Rising platform of a wafer stage. Heights from its underside, positions from the turning axis.
- Screw bearings, 11 × 9, radius 83.5 at 90/210/330°, heights 3–12, M12×0.5 retainers below; 415 N each.
- Belt, 4 wide, round 19.5 pulleys there, centred at height 17. Pulley tops at 19.6.
- Two idlers at (−50.3, −56.5), (−29.7, −56.5), standing at height 11.
- Bearing ring, 186 across, at height 20: twelve M4 on radius 87.5 from 20°, dowels at 35° and 155°.
- Turning hub, 77.6 across, in the middle.
- Guide brackets at the screws' angles: M3 at radius 54.5, ±14.5, height 11. Fixed posts pass behind them to radius 73.
- Worm carrier: foot at height 3.5, dowels (7.5, −48), (17, −57.5).
- Motor bracket key, 23.5 wide, at x 39.56. Motor plate tongue, 24 wide, at x −40, height 6.
- Optical sensors at 131°, 235°, 250°, 265°.
- Upper stops: heads of three M4 screws that stand on the base, at the screws' angles, radius 85 and 17.5 to the left. They bear at height 4.
- Pulley covers, 22.5 wide, at the screws' angles, on 1.5 pins at height 14.
- Worm's spring block: M3 at (41, 33), (41, 51). Carrier's keeper screw: M3 at (24.3, 36.5). Both at height 4.
- Lead clips on the underside: M4 at (−58, 0), (−49, −49), (−7, −61).
- 200 a year.

Screws, turntable and worm all need true positions to one another, so one disc holds them. It is 6061, turned to 186 × 20 and then milled from above and below.

From above come the belt channel, with its floor at 14, and a well at 11 for brackets and idlers. The bearing ring, 150 in the bore, then lies over the pulleys like a lid. Most of the belt runs inside that bore, under the turntable. From below come the bearing bores. Between bore and belt floor a 2 mm lip remains, with a 9.5 hole for the spindle. At 415 N it shears at 415 / (π × 11 × 2) = 6 MPa, so it can be this thin and the stage stays low.

The middle opening is 79, which leaves 0.7 round the hub. Windows let the fixed posts through. The carrier's room is 4 deep, but its foot seat only 3.5, so only the foot touches. The front end of that room is also the keyway for the motor bracket, 0.1 wider than the key, so motor and worm line up without setting.

The model, in build123d:

```python
"""Lift body.

The solid's underside is at z = 0. The height constants count from the stage's floor, where that underside is at BODY_Z.
"""

import math
from build123d import *

PITCH = {2: 0.4, 3: 0.5, 4: 0.7, 5: 0.8, 6: 1, 8: 1.25}
CORE = {2: 1.6, 3: 2.5, 4: 3.3, 5: 4.2, 6: 5, 8: 6.8}  # tap drills
CLEAR = {2: 2.4, 3: 3.4, 4: 4.5, 5: 5.5, 6: 6.6}
SINK = {2: 4.2, 3: 6, 4: 8, 5: 10.2, 6: 11}  # counterbores
FINE = 0.5  # pitch of the bearing retainers
CORNER = 3.2
RIM_R = 93
TURN = 165  # from home to each limit
STATIONS = (90, 210, 330)  # a ball screw and a guide at each
SCREW_R = 83.5
BODY_Z = 30
STOP_R = 85
STOP_T = 17.5
STOP_FLOOR = 34
BRG_OD = 11
BRG_RELIEF = 9.5
PAIR_W = 9
BRG_Z = 33
RETAINER_D = 12
RETAINER_TAP = 3.8
RETAINER_DRILL = 4.8
BELT_PITCH = 2
BELT_BACK = 0.38
PULLEY_TEETH = 28
PINION_TEETH = 14
PULLEY_R, PINION_R = (teeth * BELT_PITCH / (2 * math.pi) for teeth in (PULLEY_TEETH, PINION_TEETH))
PULLEY_Z = BRG_Z + PAIR_W
IDLER_R = BRG_OD / 2 + BELT_BACK
IDLER_Y = -SCREW_R / 2 - PULLEY_R - IDLER_R
LIFT_MOTOR_X = -40
IDLERS = [(LIFT_MOTOR_X + side * (PINION_R + IDLER_R), IDLER_Y) for side in (-1, 1)]
GUIDE_H = 8
POST_R = 66
WING_T = 7
WING_SCREW = 14.5
WINDOW_R, WINDOW_W = (52.5, 75.3), 22
BODY_H = 20
BODY_TOP = BODY_Z + BODY_H
OPENING_R, WELL_R, WELL_Z, BELT_ROOM_R, BELT_FLOOR = 39.5, 72, 41, 78, 44
BELT_GAP, IDLER_ROOM = 10.5, 7
LUG_W = 22.5
LUG_PIN = (90.6, 9.6)
LUG_PIN_IN = 2.5
LUG_PIN_SEAT = 1.6
DOWEL_ANGLES = (35, 155)
DOWEL_SEAT = 2.98
DOWEL_IN = 5
ARCH_R, ARCH_Y, SIGHT_ANGLE, SIGHT_R, SIGHT_Z, SIGHT_FROM = 8, 42, 141, 4, 32, 84
FLAG_ANGLE = 131
FLAG_AT = (-11.5, -2, 7.5)
BEAM_Z = 33
FORK_T = 5
FORK_R = 62
FORK_HOLE = 5
FORK_ROOM, FLAG_ROOM, FLAG_ROOM_W, NOTCH_W = 53, (71, 82), 34, 16
GATE_R = 45
GATE_L = 8
GATE_W = 6
GATE_SCREW = 7
GATE_NOTCH = 3
ORIGIN_ANGLE, ORIGIN_Z, LIMITS_ANGLE, LIMITS_Z = 235, 39, 257.5, 36
TAB_ANGLE = 180 - TURN
GATES = ((ORIGIN_ANGLE, ORIGIN_Z), (LIMITS_ANGLE - TAB_ANGLE / 2, LIMITS_Z), (LIMITS_ANGLE + TAB_ANGLE / 2, LIMITS_Z))
RING_SCREW_R = 87.5
RING_SCREWS = 12
RING_FIRST = 20
RING_THREAD = 8.5
MODULE = 0.8
TEETH = 90
SHIFT = -1
WORM_PD = 8.4
LEAD_ANGLE = math.degrees(math.asin(MODULE / WORM_PD))
WORM_LEAD = math.pi * MODULE / math.cos(math.radians(LEAD_ANGLE))
WHEEL_R = WORM_LEAD * TEETH / (2 * math.pi)
WORM_X, WORM_Z = WHEEL_R + SHIFT * MODULE + WORM_PD / 2, 26
CARRIER_H = 15
CARRIER_HALF = 8
WINDOW_HALF = 18
CARRIER_TOP = WORM_Z + CARRIER_H / 2
ROOM_Z = CARRIER_TOP + 0.5  # only the foot touches the body
LEAF_T, LEAF_Y, LEAF_SLOT = 1.5, (-56, -44), 4.6
LEAF_X = WORM_X - CARRIER_HALF - LEAF_SLOT - LEAF_T
FOOT_X = 3.5
FOOT_Y = -61.5
FOOT_SCREWS, FOOT_DOWELS = ((8, -57), (16.5, -48.5)), ((7.5, -48), (17, -57.5))
TAIL_X = (19, 29.7)
KEEPER_AT = (24.3, 36.5)
BLOCK_X = (36, 46)
BLOCK_L = 26
BLOCK_SCREW = 9
MOTOR_Y = -100.5
MOUNT_CORE = 23.5
KEY_PLAY = 0.1
MOUNT_SCREWS = ((WORM_X - 15, -80), (WORM_X + 15, -71.8))
MOUNT_THREAD = 7.5
DECK_Z = 36
TONGUE_W = 24
TONGUE_END = -66
TONGUE_SCREWS = ((-4, -71.5), (4, -81))
CLIP_D = 4
CLIP_SCREW = 8
CLIPS = (((-48, 0), 180), ((-39, -49), 180), ((-17, -61), 0))  # each grips three leads, 9 mm or more from the worm wheel: place, and way to the screw
UP = (Align.CENTER, Align.CENTER, Align.MIN)
UNDER = Rot(180, 0, 0)
OUT = Rot(0, 90, 0)


def polar(angle, r, t=0):
    """The point r out along a direction and t to its left."""
    c, s = math.cos(math.radians(angle)), math.sin(math.radians(angle))
    return r * c - t * s, r * s + t * c


def ray(angle, r, t=0, z=0):
    return Location((*polar(angle, r, t), z), (0, 0, angle))


def pitch_circle(r, count, first=0):
    return [polar(first + 360 * k / count, r) for k in range(count)]


def at_height(points, z):
    return [(x, y, z) for x, y in points]


def from_under(points, z=0):
    return [Pos(x, y, z) * UNDER for x, y in points]


def tapped_hole(size, depth):
    """A blind thread, drilled three pitches deeper."""
    CounterBoreHole(CORE[size] / 2, size / 2, depth, depth + 3 * PITCH[size])


def screw_hole(size, sink, depth):
    CounterBoreHole(CLEAR[size] / 2, SINK[size] / 2, sink, depth)


def outline(*points):
    """A polygon; a third number rounds that corner."""
    corners = [p[:2] for p in points]
    if sum(a[0] * b[1] - b[0] * a[1] for a, b in zip(corners, corners[1:] + corners[:1])) < 0:
        corners.reverse()
    with BuildSketch() as shape:
        Polygon(*corners, align=None)
        for x, y, r in (p for p in points if len(p) == 3):
            fillet(shape.vertices().sort_by_distance((x, y, 0))[0], r)
    return shape.sketch


def span(x0, x1, y0, y1, r=0):
    with BuildSketch() as shape:
        with Locations(((x0 + x1) / 2, (y0 + y1) / 2)):
            RectangleRounded(x1 - x0, y1 - y0, r) if r else Rectangle(x1 - x0, y1 - y0)
    return shape.sketch


def sink(sketch, z, depth):
    """Cuts a pocket from z upward."""
    extrude(Plane.XY.offset(z) * sketch, amount=depth, dir=(0, 0, 1), mode=Mode.SUBTRACT)


SCREW_AT = [polar(a, SCREW_R) for a in STATIONS]
RING_SCREW_AT = pitch_circle(RING_SCREW_R, RING_SCREWS, RING_FIRST)
DOWEL_AT = [polar(a, RING_SCREW_R) for a in DOWEL_ANGLES]
WING_SCREW_AT = [polar(a, POST_R - GUIDE_H - WING_T / 2, t) for a in STATIONS for t in (-WING_SCREW, WING_SCREW)]
LUG_PIN_AT = [polar(a, LUG_PIN[0], t) for a in STATIONS for t in (-LUG_PIN[1], LUG_PIN[1])]
STOP_AT = [polar(a, STOP_R, STOP_T) for a in STATIONS]
GATE_SCREW_AT = [(*polar(a, GATE_R + GATE_SCREW), z) for a, z in GATES]
FORK_SCREW_AT = [polar(FLAG_ANGLE, FORK_R + FORK_HOLE, t) for t in FLAG_AT]
CLIP_SCREW_AT = [(x + dx, y + dy) for (x, y), way in CLIPS for dx, dy in [polar(way, CLIP_D / 2 + CLIP_SCREW)]]
TONGUE_SCREW_AT = [(LIFT_MOTOR_X + x, y) for x, y in TONGUE_SCREWS]
BLOCK_SCREW_AT = [(sum(BLOCK_X) / 2, ARCH_Y + t) for t in (-BLOCK_SCREW, BLOCK_SCREW)]


def lug_slot(angle):
    return Rot(0, 0, angle) * span(WELL_R, RIM_R + 8, -LUG_W / 2 - 0.05, LUG_W / 2 + 0.05, CORNER)


def belt_room():
    with BuildSketch() as room:
        RegularPolygon(SCREW_R, 3, rotation=STATIONS[0])
        offset(amount=BELT_GAP)
        Circle(BELT_ROOM_R)
        add([lug_slot(angle) for angle in STATIONS])
        add(span(LIFT_MOTOR_X - TONGUE_W / 2, LIFT_MOTOR_X + TONGUE_W / 2, -RIM_R - 8, IDLER_Y, CORNER))
        with Locations(IDLERS[0]):
            Circle(IDLER_ROOM)
    return room.sketch


def well():
    with BuildSketch() as room:
        Circle(WELL_R)
        SlotCenterPoint(Vector(IDLERS[0]) / 2, IDLERS[0], 2 * IDLER_ROOM)
    return room.sketch


def tongue_pocket():
    return span(LIFT_MOTOR_X - TONGUE_W / 2, LIFT_MOTOR_X + TONGUE_W / 2, -RIM_R - 8, TONGUE_END, CORNER)


def guide_window(angle):
    return Rot(0, 0, angle) * span(*WINDOW_R, -WINDOW_W / 2, WINDOW_W / 2, CORNER)


def gate_pocket(angle):
    """Its walls keep the sensor square."""
    with BuildSketch() as room:
        with Locations(ray(angle, GATE_R)):
            SlotCenterToCenter(2 * GATE_SCREW, GATE_W + 0.1)
    return room.sketch


def gate_notch(angle):
    """Open toward the middle, so that a lead goes in with its plug on."""
    with BuildSketch() as room:
        with Locations(ray(angle, GATE_R - GATE_L / 2)):
            SlotCenterToCenter(GATE_L, GATE_NOTCH)
    return room.sketch


def flag_window():
    return Rot(0, 0, FLAG_ANGLE) * span(*FLAG_ROOM, -FLAG_ROOM_W / 2, FLAG_ROOM_W / 2, CORNER)


def fork_room():
    w, n, far, out, r = FLAG_ROOM_W / 2, NOTCH_W / 2, FLAG_ROOM[1], RIM_R + 8, CORNER
    return Rot(0, 0, FLAG_ANGLE) * outline((FORK_ROOM, -w, r), (far, -w, r), (far, -n), (out, -n, r), (out, n, r), (far, n), (far, w, r), (FORK_ROOM, w, r))


def carrier_room():
    """Its front end is the keyway for the motor bracket."""
    left, right = (WORM_X + side * (MOUNT_CORE + KEY_PLAY) / 2 for side in (-1, 1))
    leaf, tail, front, end, r = LEAF_X - 2, TAIL_X[0] - 1.5, FOOT_Y - 1.5, ARCH_Y + BLOCK_L / 2 + 2, CORNER
    return outline((left, MOTOR_Y, r), (right, MOTOR_Y, r), (right, end, r), (tail, end, r), (tail, 0), (leaf, -WINDOW_HALF), (leaf, front, r), (left, front))


def foot_seat():
    return span(FOOT_X - 0.5, WORM_X, FOOT_Y - 0.5, LEAF_Y[1] + 0.5, CORNER)


with BuildPart() as body:
    Cylinder(RIM_R, BODY_H, align=UP)
    Hole(OPENING_R)
    # from above: belt room, well, and seats for the motor plate and the rotation sensors
    sink(belt_room(), BELT_FLOOR - BODY_Z, BODY_H)
    sink(well(), WELL_Z - BODY_Z, BODY_H)
    sink(tongue_pocket(), DECK_Z - BODY_Z, BODY_H)
    for angle, z in GATES:
        sink(gate_pocket(angle), z - BODY_Z, BODY_H)
        sink(gate_notch(angle), 0, BODY_H)
    for window in (*map(guide_window, STATIONS), flag_window()):
        sink(window, 0, BODY_H)
    with Locations(*at_height(RING_SCREW_AT, BODY_H)):
        tapped_hole(4, RING_THREAD)
    with Locations(*at_height(DOWEL_AT, BODY_H)):
        Hole(DOWEL_SEAT / 2, DOWEL_IN + 1)
    with Locations(*at_height(LUG_PIN_AT, BELT_FLOOR - BODY_Z)):
        Hole(LUG_PIN_SEAT / 2, LUG_PIN_IN)
    with Locations(*at_height(STOP_AT, BODY_H)):
        screw_hole(4, BODY_TOP - STOP_FLOOR, BODY_H)
    with Locations(*IDLERS, *TONGUE_SCREW_AT, *CLIP_SCREW_AT):
        Hole(4 / 2)
    with Locations(*WING_SCREW_AT, *FOOT_SCREWS, KEEPER_AT, *BLOCK_SCREW_AT):
        Hole(3 / 2)
    with Locations(*[at[:2] for at in GATE_SCREW_AT], *FORK_SCREW_AT):
        Hole(2 / 2)
    # from below: bearing seats, rooms for the worm carrier and the lift sensors, key ways
    with Locations(*SCREW_AT):
        Cylinder(RETAINER_D / 2, RETAINER_TAP, align=UP, mode=Mode.SUBTRACT)
        Cylinder((RETAINER_D - FINE) / 2, RETAINER_DRILL, align=UP, mode=Mode.SUBTRACT)
        Cylinder(BRG_OD / 2, PULLEY_Z - BODY_Z, align=UP, mode=Mode.SUBTRACT)
        Hole(BRG_RELIEF / 2)
    sink(carrier_room(), 0, ROOM_Z - BODY_Z)
    sink(foot_seat(), 0, CARRIER_TOP - BODY_Z)
    with Locations(*from_under(FOOT_DOWELS, CARRIER_TOP - BODY_Z)):
        Hole(DOWEL_SEAT / 2, DOWEL_IN + 1)
    sink(fork_room(), 0, BEAM_Z + FORK_T / 2 - BODY_Z)
    with Locations(*from_under(MOUNT_SCREWS)):
        tapped_hole(3, MOUNT_THREAD)
    with Locations(Pos(WORM_X, ARCH_Y, WORM_Z - BODY_Z) * Pos(ARCH_R, 0, 0) * OUT):
        Cylinder(ARCH_R, RIM_R, align=UP, mode=Mode.SUBTRACT)
        Sphere(ARCH_R, mode=Mode.SUBTRACT)
    with Locations(ray(SIGHT_ANGLE, SIGHT_FROM, 0, SIGHT_Z - BODY_Z) * OUT):
        Cylinder(SIGHT_R, RIM_R, align=UP, mode=Mode.SUBTRACT)
        Sphere(SIGHT_R, mode=Mode.SUBTRACT)
    with Locations(ray(SIGHT_ANGLE, SIGHT_FROM)):
        Cylinder(SIGHT_R, SIGHT_Z - BODY_Z, align=UP, mode=Mode.SUBTRACT)
        Box(RIM_R, 2 * SIGHT_R, SIGHT_Z - BODY_Z, align=(Align.MIN, Align.CENTER, Align.MIN), mode=Mode.SUBTRACT)

result = body.part
```
